- Breaks the beam of an optical fork when a motor-driven slide nears the end of its travel. Two slides of different size should share one flag.
- Datum: midway between two M2.5 threads in the side of a bearing block. They lie 8 mm apart along the travel and are 5 deep.
- The block's side is 20.4 mm long on one slide and 15.3 on the other, centred on the datum.
- Fork: its beam is 22 mm ahead of the datum when the slide is against its stop, and must be broken before that.
- Slot: 5 mm wide, its middle 0.5 mm out from the block's side; it runs from 6 mm below the datum to 3 mm above.
- No load; dry and indoors; 80 a year.

The slot's middle is only 0.5 mm out from the block's side, so a flat strip of 1 mm sheet, screwed straight on, runs in the centre with 2 mm free on each side. No bend is needed.

The strip is 8 mm high. Its lower edge passes 2 mm above the slot's floor, and 7 mm of it stands in the slot.

It reaches 25 mm ahead of the datum, so it breaks the beam 3 mm before the stop and the controller can home without striking it. Behind, it ends at 7.5 mm, just within the shorter block, and so fits both slides.

Two 2.9 mm holes take the screws. The flag is laser-cut from aluminium 5052 with 1 mm corners and left bare.

CAD program (CadQuery, mm):

```python
"""Home flag, drawn lying flat. The origin is the datum; x points ahead along the travel, y down and z out from the block's side."""

import cadquery as cq


def both(half, middle=0):
    return (middle - half, middle + half)


CLEAR = {2: 2.4, 2.5: 2.9, 3: 3.4, 4: 4.5, 5: 5.5, 6: 6.6}
FLAG_T = 1
FLAG_SCREWS = both(4)
FLAG_REACH = 22


def block(xs, ys, zs, corner=0):
    """A rectangle, with round corners if given, extruded from one height to the other."""
    body = cq.Workplane("XY", origin=(sum(xs) / 2, sum(ys) / 2, zs[0])).rect(xs[1] - xs[0], ys[1] - ys[0]).extrude(zs[1] - zs[0])
    return body.edges("|Z").fillet(corner) if corner else body


result = (
    block((-7.5, FLAG_REACH + 3), both(4), (0, FLAG_T), 1)
    .faces(">Z")
    .workplane(origin=(0, 0, FLAG_T))
    .pushPoints([(x, 0) for x in FLAG_SCREWS])
    .hole(CLEAR[2.5])
)
```
